A hand lever that locks a drone's folding arm needs a fixed pivot. The pivot stands in a 6 mm hole through a 6 mm aluminium bridge, can be put in from below, and passes a 1.2 mm plate with a 6.4 mm hole. From the bridge's underside, the lever's upper seat is at 14.7 mm, and a spring washer on it works at 0.5 mm height under a 9 mm cap washer, which must come off for service. The lever has a 6 mm bore, turns by 75° and pulls sideways with up to 580 N at 13.6 mm. Outdoor use, dust, 40 a year.

The sideways pull settles the material. It acts 7.6 mm above the bridge's top, so the bending moment is 580 x 7.6 = 4.4 N m. On a 5.96 mm post that gives about 210 MPa, which 42CrMo4 carries easily. Zinc protects it from rust.

The post is turned from bar with a 9 x 1.5 mm head, which bears on the bridge's underside and stops it from being drawn upward. The shank is 0.04 mm under the hole, a gap for bonding, and the lever runs on the same diameter.

Its length is 15.2 mm: 14.7 to the seat plus 0.5 for the spring washer. The cap washer is therefore tightened against the post's end, and the lever stays free to turn. An M3 thread in the tip holds the cap. Its core hole ends 7.7 mm above the underside, so the post is solid where it bends most.

The part in CadQuery (millimetres):

```python
"""Lock post. The lever's pivot; its head bears on the underside of the bridge, at z = 0."""

import cadquery as cq

PLATE_T = 1.2
BRIDGE_T = 6
LEVER_SEAT = 7.5
LOCK_POST_D, LOCK_POST_HEAD, LOCK_POST_THREAD = 6, (9, 1.5), 6
WAVE_T = 0.5
PITCH = {2.5: 0.45, 3: 0.5, 4: 0.7, 7: 0.75, 8: 1}


def tapped(wp, d, depth):
    """A blind thread with its deeper core hole, at the present locations."""
    return wp.cboreHole(d - PITCH[d], d, depth, depth + 3 * PITCH[d])


LOCK_POST_L = BRIDGE_T + PLATE_T + LEVER_SEAT + WAVE_T

post = (
    cq.Workplane("XY")
    .circle(LOCK_POST_HEAD[0] / 2)
    .extrude(-LOCK_POST_HEAD[1])
    .faces(">Z")
    .workplane()
    .circle(LOCK_POST_D / 2 - 0.02)
    .extrude(LOCK_POST_L)
    .faces("<Z or >Z")
    .edges()
    .chamfer(0.3)
)
post = tapped(post.faces(">Z").workplane(), 3, LOCK_POST_THREAD)

result = post
```
